A steel worm drives this toothed ring, which turns the iron hub of a 20:1 reducer at 70 r/min. The worm's axis passes 50 mm from the ring's axis, in the ring's middle plane; the worm has two right-hand starts of axial module 2, a 20 mm pitch diameter, 24 mm tips and 20° flanks, and during assembly it passes over the ring at 55 mm. The hub offers a 54.08 mm seat, a collar face 8 mm from the middle plane and a key 8 mm wide that stands 3 mm proud. Loads at the pitch circle reach 1,825 N round the ring, 470 N along its axis and 670 N inwards, in oil up to 95 °C. Plan for 20,000 a year.

Two starts at 20:1 need 40 teeth, on an 80 mm pitch circle. The worm slides as it drives, so I use tin bronze CuSn12, which runs well against hard steel. Continuously cast tube already has the hole, so little bronze is turned away.

- **Outside.** The ring is 85 mm across. The passing worm reaches down to 55 − 12 = 43 mm from the axis, which leaves 0.5 mm.
- **Teeth.** The rim is throated, and its flanks wrap round the worm, so they bear along lines across the 16 mm width instead of at points. They are milled with the ring held on its bore. That is slow, and a matching hob would be the better tool.
- **Bore.** At 54 mm it shrinks on the hub by 0.08 mm, which holds it against the collar. The broached keyway, 3.3 mm deep, takes the torque and leaves about 7 mm of bronze below the teeth.

CAD program (build123d, mm):

```python
"""Wheel rim."""

from math import asin, degrees, hypot, pi, radians, sqrt, tan
from build123d import *

CENTRES = 50
DRAFT = 1.5
LEAD_IN = 0.6
STARTS = 2
TEETH = 40
MODULE = 2
FLANK_ANGLE = 20
LEAD, PITCH_R = STARTS * MODULE * pi, TEETH * MODULE / 2
WORM_R = CENTRES - PITCH_R
WORM_TIP = WORM_R + MODULE
RIM_R, RIM_W, RIM_CHAMFER, THROAT_R = 42.5, 16, 1.5, WORM_R - MODULE
FLANK_OVER, ROOT_ROUND = 0.4, 0.7  # the wheel's flanks run on past the worm's tip, into a root this deep for its half width
RIM_BORE = 54
RIM_KEY = (20, 8, 7)
KEY_IN_RIM = 3.3
BOTH, CUT = (-1, 1), Mode.SUBTRACT


def lean(depth, angle=DRAFT):
    return depth * tan(radians(angle))


def flank_point(side, z, r):
    """The point of a wheel flank, z off the middle plane, that the worm touches at its radius r.
    In that plane the worm is a rack, which touches where its normal passes through the pitch point."""
    depth, screw = sqrt(r * r - z * z), LEAD / (2 * pi)
    along = side * (pi * MODULE / 4 - lean(r - WORM_R, FLANK_ANGLE)) + screw * asin(z / r)
    touch = (depth - WORM_R) / (side * lean(depth / r, FLANK_ANGLE) + screw * z / r ** 2)
    return Vector(CENTRES - depth, touch, z).rotate(Axis.Z, degrees((along - touch) / PITCH_R))


def tooth_space():
    """A gap whose flanks and root wrap round the worm, so that the teeth bear along lines right across the rim."""
    sections, steps = [], [k / 7 for k in range(8)]
    for k in range(-4, 5):
        z = k * (RIM_W + 0.5) / 8
        deep, shallow = WORM_TIP + FLANK_OVER, hypot(z, CENTRES - RIM_R)
        left, right = ([flank_point(side, z, deep + (shallow - deep) * step) for step in steps] for side in BOTH)
        root = (left[0] + right[0]) / 2 + (right[0] - left[0]).rotate(Axis.Z, 90) * ROOT_ROUND / 2
        with BuildLine() as section:
            add([Edge.make_spline(flank, parameters=steps) for flank in (left, right)])
            Line(left[-1], right[-1])
            ThreePointArc(right[0], root, left[0])
        sections.append(section.wire())
    return Solid.make_loft(sections)


gap, bore = tooth_space(), RIM_BORE / 2
with BuildPart() as part:
    with BuildSketch(Plane.XZ) as section:
        with Locations((bore, 0)):
            Rectangle(RIM_R - bore, RIM_W, align=(Align.MIN, Align.CENTER))
        chamfer(section.vertices().group_by(Axis.X)[-1], RIM_CHAMFER)
        chamfer(section.vertices().group_by(Axis.X)[0], LEAD_IN)
        with Locations((CENTRES, 0)):
            Circle(THROAT_R, mode=CUT)
    revolve(axis=Axis.Z)
    with BuildSketch():
        Rectangle(bore + KEY_IN_RIM, RIM_KEY[1], align=(Align.MIN, Align.CENTER))
    extrude(amount=RIM_W, both=True, mode=CUT)
    with PolarLocations(0, TEETH):
        add(gap, mode=CUT)

result = part.part
```
